- Needed: 5,000 a year, for the fast end of a small gearbox.
- The shaft carries a pressed-on helical wheel and drives a larger spur wheel at a third of its own speed. It turns at up to 363 r/min, either way.
- All heights from the motor's joint face.
- Helical wheel: 8 mm bore, 7.8 to 13.8 mm high, put on from below. It brings 0.8 N m and 21 N of thrust, which reverses.
- Spur wheel: 39 teeth, module 0.8, 20°, profile shift -0.4, from 14.8 to 21.8 mm, axis 20.8 mm away.
- Two 6 mm bronze bushes: 1 to 7 mm and 32.6 to 38.6 mm. Thrust washers at 7.5 and 32.1 mm limit the shaft endways.
- Grease lubrication.

The ratio gives 13 teeth, and the axis distance gives a shift of +0.4. I run the teeth from 13.8 to 22.5 mm, so they overlap the 7 mm spur wheel on both sides, even with the 0.4 mm of end play that the washers allow.

The lower face of the pinion stops the helical wheel. Its seat is ground to 8.03 mm, a 0.03 mm press that needs no key for 0.8 N m. Above the teeth the shaft is a plain 8 mm, up to the upper journal's shoulder.

The tooth force is 0.8 / 0.0052 = 154 N. With the helical wheel's share, the lower 5.96 mm journal sees about 4 MPa in its bush. The shoulders beside the journals pass the 21 N of thrust to the washers.

16MnCr5 is turned, hobbed and carburised, and the three seats are ground into reliefs.

CAD program (CadQuery, mm):

```python
"""First pinion shaft."""

from math import acos, cos, degrees, hypot, pi, radians, sin, tan
import cadquery as cq

LEAD_IN = 0.4

PRESSURE_ANGLE = 20
BACKLASH = 0.08  # times the module, on each gear

# Second pinion
MODULE, TEETH, SHIFT = 0.8, 13, 0.4
PITCH_R = MODULE * TEETH / 2
TIP_R = PITCH_R + MODULE * (1 + SHIFT)
ROOT_R = PITCH_R - MODULE * (1.25 - SHIFT)

FIRST_Z, FIRST_W = 7.8, 6  # lower face and width of each wheel
SECOND_Z, SECOND_W = 14.8, 7
WHEEL_BORE, WHEEL_PRESS = 8, 0.03
JOURNAL_D, JOURNAL_L = 5.96, 6  # runs in a 6 mm sintered bush
RELIEF_W, RELIEF_DEPTH = 0.9, 0.2  # grinding reliefs
CLUSTER_PLAY = 0.4
BUSH_FLANGE_T = 2
THRUST_T = 0.5
PLATE_Z = 5
BUSH_SEAT_Z = 34.6
CLUSTER_FOOT = PLATE_Z + BUSH_FLANGE_T + THRUST_T
CLUSTER_HEAD = BUSH_SEAT_Z - BUSH_FLANGE_T - THRUST_T - CLUSTER_PLAY


def polar(r, angle):
    return r * cos(radians(angle)), r * sin(radians(angle))


def turned(*points):
    """A section of (radius, height) points, revolved about Z."""
    return cq.Workplane("XZ").polyline(points).close().revolve(360, (0, 0, 0), (0, 1, 0))


def shaft_outline(start, steps, edge=LEAD_IN):
    """Outline of a stepped shaft, (diameter, upper end) for each step, with all outer corners chamfered."""
    points, low = [], start
    for k, (d, high) in enumerate(steps):
        r = d / 2
        below = min(edge, r - (steps[k - 1][0] / 2 if k else 0))
        above = min(edge, r - (steps[k + 1][0] / 2 if k + 1 < len(steps) else 0))
        points += [(r - below, low), (r, low + below)] if below > 0 else [(r, low)]
        points += [(r, high - above), (r - above, high)] if above > 0 else [(r, high)]
        low = high
    return [p for p, q in zip(points, [None] + points) if q is None or hypot(p[0] - q[0], p[1] - q[1]) > 1e-6]


def shaft(start, steps, reliefs):
    """A turned shaft; reliefs are (seat diameter, shoulder, the way to the seat)."""
    blank = turned((0, start), *shaft_outline(start, steps), (0, steps[-1][1]))
    for d, z, way in reliefs:
        floor, far = d / 2 - RELIEF_DEPTH, z + way * RELIEF_W
        blank = blank.cut(turned((floor, z), (d, z), (d, far), (floor, far)))
    return blank


def tooth_spaces(z0, z1):
    """What the hob takes away between z0 and z1. At z0 a tooth points along +X."""
    pressure = radians(PRESSURE_ANGLE)
    base_r = PITCH_R * cos(pressure)
    thick = (pi / 2 + 2 * SHIFT * tan(pressure) - BACKLASH) / TEETH

    def involute(a):
        return tan(a) - a

    def half(r):
        return degrees(thick + involute(pressure) - involute(acos(min(base_r / r, 1))))

    step, blend = 360 / TEETH, 0.25 * MODULE
    foot, over = ROOT_R + blend, TIP_R + 0.05
    middle = (foot + over) / 2
    run = half(foot) + degrees(0.7 * blend / ROOT_R)

    spaces = cq.Workplane("XY", origin=(0, 0, z0)).circle(TIP_R + 1).moveTo(*polar(foot, -half(foot)))
    for a in (k * step for k in range(TEETH)):
        spaces = (
            spaces.threePointArc(polar(middle, a - half(middle)), polar(over, a - half(over)))
            .lineTo(*polar(over, a + half(over)))
            .threePointArc(polar(middle, a + half(middle)), polar(foot, a + half(foot)))
            .lineTo(*polar(ROOT_R, a + run))
            .lineTo(*polar(ROOT_R, a + step - run))
            .lineTo(*polar(foot, a + step - half(foot)))
        )
    return spaces.close().extrude(z1 - z0)


WHEEL_SEAT_D = WHEEL_BORE + WHEEL_PRESS
CLUSTER_START = CLUSTER_FOOT - JOURNAL_L
SECOND_PINION_Z = (FIRST_Z + FIRST_W, SECOND_Z + SECOND_W + 0.7)
FIRST_STEPS = [(JOURNAL_D, CLUSTER_FOOT), (WHEEL_SEAT_D, SECOND_PINION_Z[0]), (2 * TIP_R, SECOND_PINION_Z[1]),
               (WHEEL_BORE, CLUSTER_HEAD), (JOURNAL_D, CLUSTER_HEAD + JOURNAL_L)]
JOURNAL_RELIEFS = [(JOURNAL_D, CLUSTER_FOOT, -1), (JOURNAL_D, CLUSTER_HEAD, 1)]
FIRST_RELIEFS = [*JOURNAL_RELIEFS, (WHEEL_SEAT_D, SECOND_PINION_Z[0], -1)]

result = shaft(CLUSTER_START, FIRST_STEPS, FIRST_RELIEFS).cut(tooth_spaces(*SECOND_PINION_Z))
```
